Torque of up to 66 N·m reaches a robot's hollow forearm shaft through this gear, driven by a 17-tooth, module 1 pinion at 51 mm centres and 5 to 1, whose teeth mesh from 1 to 14 mm ahead of the gear's rear face, the datum. Ahead of it, on the same piece, a C-spring and a loose toothed ring of 70 mm bore take up 14 to 25 mm; the spring pushes on a 3 mm pin at 38 mm radius, and with 16 N·m presses gear and loose ring on opposite flanks of the pinion. The shaft, 65 mm across, ends at 36.5 mm with eight M4 threads on a 57.5 mm circle, and its bearing's inner ring must be clamped at 40 mm. A 55 × 68 × 8 mm seal closes the rear on a fixed tube, and hoses need a 50 mm bore; 1,500 a year, greased.

The piece is gear, bearing clamp and journal in one, which saves a joint in the torque path. The ratio gives 85 teeth, 87 mm over the tips and 14 mm wide. The spring's 16 N·m adds to the load on the gear's teeth, so tooth force is (66 + 16) / 0.0425 = 1,930 N; over 13 mm of mesh, with a form factor of 0.44, that is 337 MPa. Case-hardened 16MnCr5 suits it, turned from hollow bar and hobbed.

Ahead of the teeth, a ground journal of 69.96 mm lets the loose ring turn. A groove at 25 mm takes a snap ring to hold it on, and a 5 mm deep hole in the gear's face takes the spring's pin.

A 65 mm counterbore centres the hub on the shaft. Its floor stays 0.15 mm off the shaft's end, so the eight screws clamp the bearing ring. At about 4 kN each and friction of 0.12 they hold 8 × 4,000 × 0.12 × 0.0337 = 129 N·m.

The screw heads lie in a 66 mm recess ahead of the seal, outside the 50 mm hose bore.

The part in build123d (millimetres):

```python
"""Roll hub."""

import math
from collections import namedtuple
from build123d import *

BORE = 50
LEAD_IN = 0.5
PLAY = 0.04  # off the diameter of a pilot
PINCH = 0.15  # the counterbore's floor stays this far off the shaft's end, so that the clamp bears on the narrowest ring too
PITCH = {3: 0.5, 4: 0.7, 5: 0.8, 6: 1.0, 8: 1.25, 10: 1.5, 16: 1.5}
DRILL_POINT = 140
FORE = Vector(1, 0, 0)
LEFT = Vector(0, 1, 0)
UP = Vector(0, 0, 1)
DOWN = Vector(0, 0, -1)
Holes = namedtuple("Holes", "kind d depth way spots sink", defaults=[None])
Seat = namedtuple("Seat", "way at steps sharp", defaults=[()])


def level(z):
    return Plane.XY.offset(z)


def facing(way, at=(0, 0, 0)):
    return Plane(origin=at, x_dir=LEFT if abs(way.X) > 0.9 else FORE, z_dir=way)


def polar(r, angle, centre=(0, 0)):
    return centre[0] + r * math.cos(math.radians(angle)), centre[1] + r * math.sin(math.radians(angle))


def rect(u0, u1, v0, v1, r=0):
    return [(u0, v0, r), (u1, v0, r), (u1, v1, r), (u0, v1, r)]


def circle(way, at, across_d, count, start=0):
    """The spots of a bolt circle."""
    return [facing(way, at).from_local_coords(polar(across_d / 2, start + 360 * k / count)) for k in range(count)]


MODULE, BACKLASH, ROLL_FACE, FLANGE_GEAR_FACE = 1, 0.08, 14, 6  # each gear's teeth are thin by the backlash
Scissor = namedtuple("Scissor", "teeth bore width pin pin_r apart wire spring_r free")
SCISSOR_GAP = 0.05
PIN_SEAT = 5
ROLL_TEETH = (17, 85)
FLANGE_TEETH = (18, 72)
ROLL_SCISSOR, FLANGE_SCISSOR = Scissor(ROLL_TEETH[1], 70, 5, 3, 38, 3, 5.9, 38.1, 11.5), Scissor(FLANGE_TEETH[1], 59, 4, 2.5, 32.1, 3, 5.5, 32.5, 8)
REAR_BEARING = (65, 85, 10)
BORE_SEAL = (55, 63, 5)
HUB_SEAL = (55, 68, 8)
CHAMBER_X = 54
WRIST_GEAR_X = 55
Turned = namedtuple("Turned", "outer inner")


def gear_tip(teeth):
    return MODULE * (teeth + 2)


def from_x(start, *steps):
    """Steps of (diameter, the x at which it ends), for a piece that begins at `start`."""
    return [(d, x - start) for d, x in steps]


ROLL_HUB_X = 116
ROLL_SHAFT_X = 152.5
REAR_BEARING_X = 156
HUB_PCD = 57.5
ROLL_SPRING_X = ROLL_HUB_X + ROLL_FACE + SCISSOR_GAP
ROLL_WHEEL_X = ROLL_SPRING_X + ROLL_SCISSOR.wire + SCISSOR_GAP
ROLL_HUB = Turned([(gear_tip(ROLL_TEETH[1]), ROLL_FACE), (ROLL_SCISSOR.bore - PLAY, REAR_BEARING_X - ROLL_HUB_X)],
                  [HUB_SEAL[1:], (66, 14), *from_x(ROLL_HUB_X, (BORE, ROLL_SHAFT_X - PINCH), (REAR_BEARING[0], REAR_BEARING_X))])
HUB_HOLES = Holes("drill", 4.5, 23, DOWN, circle(UP, (0, 0, 14), HUB_PCD, 8))
SNAP_RING, SNAP_GROOVE, SNAP_X = (68.2, 73.8, 1.5), 1.6, ROLL_WHEEL_X + ROLL_SCISSOR.width  # flat snap ring SW 70 and its groove
FLANGE_REAR = CHAMBER_X - BORE_SEAL[2]
WRIST_GEAR_END = WRIST_GEAR_X + FLANGE_GEAR_FACE + FLANGE_SCISSOR.width
PIN_COLLAR_X = WRIST_GEAR_END + FLANGE_SCISSOR.wire + 2 * SCISSOR_GAP
HUB_PIN, COLLAR_PIN = (Holes("drill", g.pin, PIN_SEAT, way, [(g.pin_r, 0, z)]) for g, way, z in ((ROLL_SCISSOR, UP, ROLL_FACE), (FLANGE_SCISSOR, DOWN, PIN_COLLAR_X - FLANGE_REAR)))


def outline(corners):
    """A face through corners (u, v) or (u, v, radius)."""
    spots, arcs = [Vector(c[0], c[1]) for c in corners], []
    for k, corner in enumerate(corners):
        p = spots[k]
        if len(corner) < 3 or not corner[2]:
            arcs.append((p,))
            continue
        a, b = (spots[k - 1] - p).normalized(), (spots[(k + 1) % len(spots)] - p).normalized()
        half = math.acos(a.dot(b)) / 2
        run = corner[2] / math.tan(half)
        arcs.append((p + a * run, p + (a + b).normalized() * (corner[2] / math.sin(half) - corner[2]), p + b * run))
    edges = []
    for arc, following in zip(arcs, arcs[1:] + arcs[:1]):
        if len(arc) == 3:
            edges.append(Edge.make_three_point_arc(*arc))
        if (following[0] - arc[-1]).length > 1e-6:
            edges.append(Edge.make_line(arc[-1], following[0]))
    return Face(Wire(edges))


def spun(profile, way=UP, at=(0, 0, 0)):
    """A profile of (radius, height) or (radius, height, fillet) revolved about `way`."""
    return facing(way, at) * Solid.revolve(Plane.XZ * outline(profile), 360, Axis.Z)


def drilled(holes):
    """Diameter and full depth of the drill that goes first."""
    if holes.kind == "tap":
        return round(holes.d - PITCH[holes.d] + 0.01, 1), holes.depth + 2 * PITCH[holes.d]
    if holes.kind == "ream":
        return round(holes.d - (0.2 if holes.d < 13 else 0.5), 1), holes.depth + 1
    return holes.d, holes.depth


def point_length(d):
    return d / 2 / math.tan(math.radians(DRILL_POINT / 2))


def cutters(feature):
    """What a seat or a set of holes takes away."""
    if isinstance(feature, Seat):
        profile, top = [(0, 0)], 0
        for d, depth in feature.steps:
            profile += [(d / 2, -top)] if d in feature.sharp else [(d / 2 + LEAD_IN, -top), (d / 2, -top - LEAD_IN)]
            profile.append((d / 2, -depth))
            top = depth
        profile[0:1] = [(0, 0.2), (profile[1][0], 0.2)]
        return [spun(profile + [(0, -top)], feature.way, feature.at)]
    d, depth = drilled(feature)
    mouth = [(0, feature.sink[1]), (feature.sink[0] / 2, feature.sink[1]), (feature.sink[0] / 2, 0), (feature.d / 2, 0)] if feature.sink else [(0, 1.5), (feature.d / 2, 1.5)]
    finish = [] if feature.kind == "drill" else [(feature.d / 2, -feature.depth), (d / 2, -feature.depth)]
    return [spun(mouth + finish + [(d / 2, -depth), (0, -depth - point_length(d))], feature.way, spot) for spot in feature.spots]


def machine(*features):
    for feature in features:
        add(cutters(feature), mode=Mode.SUBTRACT, clean=False)


def stepped(steps, inward):
    """Corners (radius, height) along one side of a turned piece, with a lead-in on every outside corner."""
    corners, start, cut = [], 0, LEAD_IN * inward
    radii = [d / 2 for d, _ in steps]
    for k, (d, end) in enumerate(steps):
        r, before, after = d / 2, radii[k - 1] if k else None, radii[k + 1] if k + 1 < len(steps) else None
        wide = end - start > 1.6
        corners += [(r - cut, start), (r, start + LEAD_IN)] if wide and (before is None or (r - before) * inward > LEAD_IN) else [(r, start)]
        corners += [(r, end - LEAD_IN), (r - cut, end)] if wide and (after is None or (r - after) * inward > LEAD_IN) else [(r, end)]
        start = end
    return corners


def half_section(turned):
    length = turned.outer[-1][1]
    bore = stepped(turned.inner, -1)
    if not bore or turned.inner[-1][1] < length:
        bore = bore[:-2] + [(d / 2, end) for d, end in turned.inner[-1:]] + [(0, bore[-1][1] if bore else 0), (0, length)]
    return Plane.XZ * outline(stepped(turned.outer, 1) + bore[::-1])


def involute_teeth(teeth):
    """The outline of a spur gear of 20 degrees, with a tooth on +x."""
    pitch, alpha = MODULE * teeth / 2, math.radians(20)
    base, root, tip = pitch * math.cos(alpha), pitch - 1.25 * MODULE, pitch + MODULE + 0.1
    foot = max(base, root)

    def half(r):
        a = math.acos(min(base / r, 1))
        return math.degrees((math.pi * MODULE / 2 - BACKLASH) / (2 * pitch) + math.tan(alpha) - alpha - math.tan(a) + a)

    edges = []
    for k in range(teeth):
        angle = 360 * k / teeth
        for hand in (-1, 1):
            edges.append(Edge.make_three_point_arc(*(polar(r, angle + hand * half(r)) for r in (foot, (foot + tip) / 2, tip))))
            if foot > root:
                edges.append(Edge.make_line(polar(root, angle + hand * half(foot)), polar(foot, angle + hand * half(foot))))
        edges.append(Edge.make_line(polar(tip, angle - half(tip)), polar(tip, angle + half(tip))))
        edges.append(Edge.make_line(polar(root, angle + half(foot)), polar(root, angle + 360 / teeth - half(foot))))
    return Face(Wire(edges))


def tooth_gaps(teeth, z):
    return level(z) * Face(Wire.make_circle(gear_tip(teeth)), [involute_teeth(teeth).outer_wire()])


with BuildPart() as hub:
    revolve(half_section(ROLL_HUB))
    extrude(tooth_gaps(ROLL_TEETH[1], 0), ROLL_FACE, dir=UP, mode=Mode.SUBTRACT)
    add(spun(rect(SNAP_RING[0] / 2, SNAP_RING[1] / 2, 0, SNAP_GROOVE), UP, (0, 0, SNAP_X - ROLL_HUB_X)), mode=Mode.SUBTRACT)
    machine(HUB_HOLES, HUB_PIN)

result = hub.part
```
